On a 20 mm pump shaft, the lower impeller's 0.5 mm shim and the hub of the upper impeller must be held 55.5 mm apart, under a clamping force of about 8 kN from the shaft's nuts. From 1 to 13 mm above its lower end the piece turns at 3,500 rpm inside a fixed 28 mm bore that parts the two stages, with less than one stage's 2.4 bar across it and fine chips in the coolant. The yearly need is 3,000.

The piece does two jobs: a strut between the impellers and the inner wall of a throttle between the stages. A plain tube does both. The bore is 20 mm and the length 55.5 mm, with square ends so that clamping does not bend the shaft.

The outside is 27.3 mm. That leaves 0.35 mm a side in the fixed bore, enough for the shaft to run out without touching, yet narrow enough to hold back most of the flow between stages. After the 0.5 mm chamfers each end face has about 200 mm², so 8 kN presses it with 40 MPa.

It sits in coolant for years, so I turn it from 303 stainless bar, which cuts freely and needs no coating that would upset the fit.

The model, in build123d:

```python
"""Spacer sleeve."""

from build123d import *

UP = (Align.CENTER, Align.CENTER, Align.MIN)
SPIGOT_H = 6.5
COVER_H = 49
STAGE_H = 78
DISC_BORE = 28
VANE_H = 10
VANE_GAP = 0.4
SHROUD_T = 3.5
HUB_L = 22
HUB_BACK = 1
SEAT_D = 20
SHIM_T = 0.5
STAGE_Z = COVER_H
BODY_Z = STAGE_Z + STAGE_H
IMPELLER_Z = [z + SPIGOT_H + VANE_GAP + VANE_H + SHROUD_T for z in (STAGE_Z, BODY_Z)]  # the backs of the shrouds
HUB_Z = [z + HUB_BACK - HUB_L for z in IMPELLER_Z]
SPACER_Z, SLEEVE_Z = [z + HUB_L + SHIM_T for z in HUB_Z]


def tube(bore, outside, length, edge=0.0):
    with BuildPart() as ring:
        Cylinder(outside / 2, length, align=UP)
        Hole(bore / 2)
        if edge:
            chamfer(ring.edges().filter_by(GeomType.CIRCLE), edge)
    return ring.part


SPACER = (SEAT_D, DISC_BORE - 0.7, HUB_Z[1] - SPACER_Z, 0.5)  # bore, outside, length, chamfer

result = tube(*SPACER)
```
